- Top skin of a robot, which keeps rain off the electronics. Payload rails stand on it but must bear on the frame.
- Datum: the deck's top, midway between the axles; y runs to the rear.
- Frame tubes at x = ±175 have nut heads 13 mm across and 1.5 mm high at y = -490, -110, 240 and 580.
- M5 tabs at x = ±210, y = ±208 and ±618.
- Cabinet bolts, M6: x = ±175, y = -625 and -580. Its leads need 25 mm at (-120, -580).
- The robot's waist, where its sides turn upright, is at x = ±312, 32 mm down, and runs straight from y = -642 to 645.
- Nose and tail pieces join it at y = -688 and 643. They also wrap round its corners, where the joints run straight from (±235, -688) to (±290, -633) and from (±290, 616) to (±263, 643).
- Hands touch its edges. Outdoors.
- 200 a year.

The nut heads set the thickness. With 1.5 mm sheet and 14 mm holes round them, heads and deck are level, so the rails' screws clamp on steel and don't crush the skin. The sheet then carries little more than itself, so 5052 aluminium does. It folds well, and it can be welded to nose and tail.

The deck and both side slopes are one laser-cut blank with two long bends, so no seam runs along the top where water stands. Each slope drops 32 mm in 22, a bend of 55 degrees. The inside radius of 6 mm gives hands a soft edge.

The ends of the slopes are mitred, with a narrow gap for the weld to their neighbours. Eight 6 mm holes give the M5 screws half a millimetre of float each way. Outline edges are broken by 0.3 mm before folding.

CAD program (build123d, mm):

```python
"""Deck cover. The deck with its two side slopes. At the ends its inner edge meets those of nose and tail."""

import math
from build123d import *

SKIN = 1.5  # panels
EDGE_BREAK = 0.3
DECK_Z = 500
FRAME_X = 175
TAB_X = 210
TAB_Y = (-618, -208, 208, 618)
RIVET_NUT = {5: (7, 10, 1, 12, 5.5), 6: (9, 13, 1.5, 14, 6.5)}  # hole, head, head's height, depth, thread's length
WAIST_Z, WAIST_X, NOSE_Y, TAIL_Y, NOSE_CORNER, TAIL_CORNER = 468, 312, -705, 690, 63, 45
SIDE_SLOPE, NOSE_SLOPE, TAIL_SLOPE, CORNER_SLOPE = 22, 17, 47, 36  # how far each slope runs in from the waist
SIDE_R = 6  # inside the deck's long edges
SEAM = 0.8
RAIL_SCREW_Y = (-490, -110, 240, 580)
CABINET_SCREW_Y, CABINET_LEAD = (-625, -580), (-120, -580)
KIT_LEAD_HOLE = 25
CLEAR = {3: 3.4, 4: 4.5, 5: 5.5, 6: 6.6, 8: 9, 10: 11, 12: 13, 16: 17}  # clearance holes
Z = Vector(0, 0, 1)
SIDES = (-1, 1)


def polar(radius, angle):
    return radius * math.cos(math.radians(angle)), radius * math.sin(math.radians(angle))


def mirrored(half):
    """An outline from its right half."""
    return [*half, *[(-x, y) for x, y in reversed(half)]]


def drill(plane, spots, diameter, depth):
    """Holes that go depth down from the plane."""
    add([Solid.make_cylinder(diameter / 2, depth, Plane(plane.from_local_coords(spot), plane.x_dir, -plane.z_dir)) for spot in spots], mode=Mode.SUBTRACT)


def panel(plane, outline, t, radius=0):
    """A flat of sheet on the plane."""
    face = Face(Wire.make_polygon([(x, y, 0) for x, y in outline]))
    face = face.fillet_2d(radius, face.vertices()) if radius else face
    extrude(plane * face, amount=t, dir=plane.z_dir)


def oblong(x0, y0, x1, y1):
    return [(x0, y0), (x1, y0), (x1, y1), (x0, y1)]


def setback(angle, t, r=None):
    """From the sharp outside corner back to where the bend begins."""
    return ((r or t) + t) * math.tan(math.radians(abs(angle)) / 2)


def bend(plane, middle, heading, width, angle, t, r=None):
    """Bends the sheet on from an edge that looks along heading, up if angle is positive. Gives the plane of the next flat, with y pointing on."""
    r = r or t
    out = plane.x_dir * polar(1, heading)[0] + plane.y_dir * polar(1, heading)[1]
    start = Plane(plane.from_local_coords(middle), out.cross(plane.z_dir), plane.z_dir)
    axis = Axis(start.from_local_coords((0, 0, t + r if angle > 0 else -r)), start.x_dir * math.copysign(1, angle))
    section = Face(Wire.make_polygon([start.from_local_coords((x, 0, z)) for x, z in oblong(-width / 2, 0, width / 2, t)]))
    add(Solid.revolve(section, abs(angle), axis))
    turned = lambda v: v.rotate(Axis((0, 0, 0), axis.direction), abs(angle))
    return Plane(axis.position + turned(start.origin - axis.position), start.x_dir, turned(start.z_dir))


def spots_on(plane, points):
    """Where points of the piece fall on a flat."""
    return [tuple(plane.to_local_coords(Vector(p)))[:2] for p in points]


def octagon(width, front, back, front_corner, back_corner):
    """Counter-clockwise, beginning with the front's right end."""
    return mirrored([(width / 2 - front_corner, front), (width / 2, front + front_corner), (width / 2, back - back_corner), (width / 2 - back_corner, back)])


def inset(outline, by):
    """The outline with each edge moved in; edge k runs from corner k to the next."""
    points = [Vector(p) for p in outline]
    by = by if isinstance(by, list) else [by] * len(points)
    normals = [Z.cross(b - a).normalized() for a, b in zip(points, points[1:] + points[:1])]
    moved = []
    for k, point in enumerate(points):
        m, n = normals[k - 1], normals[k]
        turn = m.cross(n).Z
        moved.append((point.X + (by[k - 1] * n.Y - by[k] * m.Y) / turn, point.Y + (by[k] * m.X - by[k - 1] * n.X) / turn))
    return moved


def rim_flange(top, outline, k, angle, t, short=SEAM / 2, r=None):
    """Bends a flat down along edge k of its outline. Gives the next flat's plane, and half the bend's width."""
    a, b = Vector(outline[k]), Vector(outline[(k + 1) % len(outline)])
    half = (b - a).length / 2 - short
    return bend(top, (a + b) / 2, math.degrees(math.atan2(a.X - b.X, b.Y - a.Y)), 2 * half, -angle, t, r), half


def mitred(plane, half, ends, t, short=0):
    """A flat from a bend to two far corners, with room for a seam at each end."""
    (left, length), (right, _) = sorted(spots_on(plane, ends))
    panel(plane, [(-half, 0), (half, 0), (right - SEAM, length - short), (left + SEAM, length - short)], t)


def break_edges(sheet, t):
    """Bevels a sheet's outline and windows on both sides. Holes, bend reliefs and the ends of tight bends stay as cut."""
    beside, bevels = {}, []
    for face in sheet.faces():
        for edge in face.edges():
            beside.setdefault(edge, []).append(face)
    for edge, faces in beside.items():
        start = edge @ 0
        a, b = (face.normal_at(start) for face in (faces[0], faces[-1]))
        if abs(a.dot(b)) < 0.01 and abs(edge.length - t) > 0.001 and edge.length > 2 * SKIN and not edge.is_closed:
            bevels.append(Solid.sweep(Face(Wire.make_polygon([start, start - a * EDGE_BREAK, start - b * EDGE_BREAK])), Wire([edge])))
    add(bevels, mode=Mode.SUBTRACT)


WAIST = octagon(2 * WAIST_X, NOSE_Y, TAIL_Y, NOSE_CORNER, TAIL_CORNER)
SLOPES = [SIDE_SLOPE, SIDE_SLOPE, CORNER_SLOPE, TAIL_SLOPE, CORNER_SLOPE, SIDE_SLOPE, SIDE_SLOPE, NOSE_SLOPE]
RISE = DECK_Z - WAIST_Z


def steepness(run):
    return math.degrees(math.atan2(RISE, run))


brushed = True

top, sides = Plane.XY.offset(-SKIN), (1, 5)
flat = inset(WAIST, [run + (setback(steepness(run), SKIN, SIDE_R) if k in sides else setback(steepness(run), SKIN) / 2) for k, run in enumerate(SLOPES)])
with BuildPart() as part:
    panel(top, flat, SKIN)
    for k in sides:
        mitred(*rim_flange(top, flat, k, steepness(SIDE_SLOPE), SKIN, 4 * SEAM, SIDE_R), [(*corner, -RISE) for corner in WAIST[k:k + 2]], SKIN)
    drill(Plane.XY, [(side * TAB_X, y) for side in SIDES for y in TAB_Y], CLEAR[5] + 0.5, SKIN)
    drill(Plane.XY, [(side * FRAME_X, y) for side in SIDES for y in RAIL_SCREW_Y], RIVET_NUT[6][1] + 1, SKIN)
    drill(Plane.XY, [(side * FRAME_X, y) for side in SIDES for y in CABINET_SCREW_Y], CLEAR[6] + 0.4, SKIN)
    drill(Plane.XY, [CABINET_LEAD], KIT_LEAD_HOLE, SKIN)
    if brushed:
        break_edges(part.part, SKIN)

result = part.part
```
